A multicopter's electronics stand on this plate, and its gimbal hangs below. From the cage's centre, x toward the tail, it joins two side plates by M2.5 screws at x ±21 and ±60, y ±41.5; a hard landing presses it from side to side with 640 N. M3 mounts: controllers on a 30.5 mm square at the centre, power board at (-55 ±24, ±24), radio at (-117 ±14, ±18). The gimbal's dampers snap into 5 mm holes in 2 mm sheet at (-118 ±24, ±12.5). The battery socket takes M2.5 at (-52, ±22.5). Tapping screws of 2.2 mm hold a fan hood at (58.5, ±30.5) and cable stands at (±12, ±30.5). Cooling air rises at x 53 to 64, y ±23. Cables pass at (-4.8, -40.5), (4.8, 40.5) and (-74.5, 0) in 20 x 10 mm grommets, and at (-89.5, 0) in a 12 mm one. The canopy's outside runs through (-148, 18.5), (-134, 33), (-96, 33), (-82, 49.6) and (74, 49.6), mirrored. 120 a year.

The dampers fix the thickness at 2 mm, and flat sheet with many holes is laser work. I use 6061-T6, anodised. The 640 N of a landing is shared by four screws a side: 160 N on 2.5 x 2 mm is 32 MPa of bearing pressure, which the sheet takes easily.

One plate runs from the tail to the nose, so radio and gimbal need no bracket of their own. Its edge stays 1 mm inside the canopy's outline at the nose, and widens to y ±47.5 over the side plates.

The two windows at the sides and the one at x -74.5 have rounded corners for oval grommets, so no wire touches a cut edge. The air window is the full 11 x 46 mm. Every screw has a clearance hole, so boards and hood can be fixed from below before the deck goes onto the cage.

CAD program (CadQuery, mm):

```python
"""Deck."""

import cadquery as cq

CLEAR = {2: 2.4, 2.2: 2.5, 2.5: 2.9, 2.9: 3.2, 3: 3.4}
WAY_Y = -4.8
STAND_SCREWS = (12, 30.5)
SHEET = 2
CAGE_Y = 47.5
SCREW_Y = 41.5
DECK_SCREWS = (-60, -21, 21, 60)
DECK_WINDOW, AIR_X, AIR_Y = [(-98, 21), (-85, 21), (-85, 39)], (53, 64), 23  # the pack's air rises into the fan's hood through the second
CABLE_WINDOW = (20, 10, 3)
CABLE_Y = 40.5
NOSE_HOLE_X, NOSE_GROMMET = -89.5, (12, 8, 2)  # the gimbal's leads come up behind the radio: hole, bore and flange
CANOPY_PLAN = [(-148, 18.5), (-134, 33), (-96, 33), (-82, 49.6), (74, 49.6)]
POLE_Y = 5.5
GIMBAL_AT = (-118, 0, -20)
DAMPERS = (24, 12.5)
DAMPER_HOLE = 5
STACK = 30.5
POWER_X = -55
POWER_SCREWS = (24, 24)
POWER_PADS = {"battery": (-20.5, POLE_Y), "lower": (18.5, POLE_Y), "upper": (9.5, POLE_Y)}  # x, and y to each side: plus at +y
HOOD_FOOT = 30.5
SOCKET_X, SOCKET_SCREWS = -52, 22.5
RADIO_X = -117
RADIO_SCREWS = (14, 18)


def outline(points, radius):
    """A polygon with rounded corners, as thick as the sheet."""
    return cq.Workplane("XY").polyline(points).close().extrude(SHEET).edges("|Z").fillet(radius)


def flip_y(points):
    return [(a, -b) for a, b in points]


def whole(half):
    """An outline that is symmetric about the first axis, from its one half."""
    return half + flip_y([p for p in half if p[1]])[::-1]


def corners(a, b):
    return [(i * a, j * b) for i in (-1, 1) for j in (-1, 1)]


def rounded(width, height, radius):
    return cq.Workplane("XY").box(width, height, SHEET, centered=(True, True, False)).edges("|Z").fillet(radius)


STACK_HOLES = corners(STACK / 2, STACK / 2)
POWER_HOLES = [(POWER_X + x, y) for x, y in corners(*POWER_SCREWS)]
RADIO_HOLES = [(RADIO_X + x, y) for x, y in corners(*RADIO_SCREWS)]
FAN_FEET = [(sum(AIR_X) / 2, y) for y in (-HOOD_FOOT, HOOD_FOOT)]
CABLE_WINDOWS = [
    rounded(*CABLE_WINDOW).translate((WAY_Y, -CABLE_Y, 0)),
    rounded(*CABLE_WINDOW).translate((-WAY_Y, CABLE_Y, 0)),
    rounded(*CABLE_WINDOW).rotate((0, 0, 0), (0, 0, 1), 90).translate((POWER_X + POWER_PADS["battery"][0] + 1, 0, 0)),
]


def air_window():
    return rounded(AIR_X[1] - AIR_X[0], 2 * AIR_Y, 1).translate((sum(AIR_X) / 2, 0, 0))


nose = [(x + 1, y - 1) for x, y in CANOPY_PLAN[:3]]
part = (
    outline(whole([*nose, (CANOPY_PLAN[3][0] + 1, CAGE_Y), (CANOPY_PLAN[4][0], CAGE_Y)]), 2)
    .faces(">Z")
    .workplane(origin=(0, 0, 0))
    .pushPoints([(x, y) for x in DECK_SCREWS for y in (-SCREW_Y, SCREW_Y)] + [(SOCKET_X, y) for y in (-SOCKET_SCREWS, SOCKET_SCREWS)])
    .hole(CLEAR[2.5])
    .pushPoints(STACK_HOLES + POWER_HOLES + RADIO_HOLES)
    .hole(CLEAR[3])
    .pushPoints(FAN_FEET + corners(*STAND_SCREWS))
    .hole(CLEAR[2.2])
    .pushPoints([(GIMBAL_AT[0] + x, y) for x, y in corners(*DAMPERS)])
    .hole(DAMPER_HOLE)
    .pushPoints([(NOSE_HOLE_X, 0)])
    .hole(NOSE_GROMMET[0])
)
for window in [*CABLE_WINDOWS, air_window(), outline(DECK_WINDOW, 2), outline(flip_y(DECK_WINDOW), 2)]:
    part = part.cut(window)

result = part
```
